An electronics plate hangs over the battery in our cart, and it needs two identical beams across the hull to stand on. Take the battery's top as height zero and the hull's centre line as x = 0.

The hull's steel walls are 376 apart inside. Each beam carries two rubber mounts at x = ±160. The mounts are 20 in diameter, and their lower faces sit 25.5 up. An M6 stud, 18 long, points down from each. The plate with its units weighs 4 kg; allow for bumps of 5 g, about 50 N at each mount. The battery slides in and out underneath, so nothing may hang below zero. The hull is damp inside. Volume is 60 beams a year.

Two small loads near the walls hardly bend anything, so the mount's stud sets the section. I use 20 x 20 x 2 square tube in S235, sawn to 376 and welded between the walls.

A blind rivet nut in the upper wall gives the thread, because nobody can hold a nut inside a closed tube. Its head is 1.5 thick, so the 18 mm stud reaches 16.5 below the tube's top. The tube's inner floor lies 18 down, which leaves 1.5. A 15 mm tube would stop the stud before the mount seats.

The 9 mm holes go through the upper wall only, at ±160, drilled in a jig. With its top 24 above the battery, the tube leaves 4 free for the pack to slide under. It is painted with the hull after welding.

CAD program (CadQuery, mm):

```python
"""Cross member. z points up from the tube's middle, which lies 14 above the battery's top."""

import cadquery as cq

SHEET = 2
HULL_X = 190
CROSS_TUBE = 20
RIVET_NUT_HOLE = 9
MOUNT_X = 160


def holes(plane, spots, d, depth):
    """Holes from the plane along its normal."""
    return cq.Workplane(plane).pushPoints(spots).circle(d / 2).extrude(depth)


CROSS_L = 2 * (HULL_X - SHEET)

bore = (
    cq.Workplane("XY")
    .box(CROSS_L, CROSS_TUBE - 2 * SHEET, CROSS_TUBE - 2 * SHEET)
    .edges("|X")
    .fillet(1)
)

member = (
    cq.Workplane("XY")
    .box(CROSS_L, CROSS_TUBE, CROSS_TUBE)
    .edges("|X")
    .fillet(SHEET + 1)
    .cut(bore)
    .cut(holes("XY", [(-MOUNT_X, 0), (MOUNT_X, 0)], RIVET_NUT_HOLE, CROSS_TUBE))
)

result = member
```
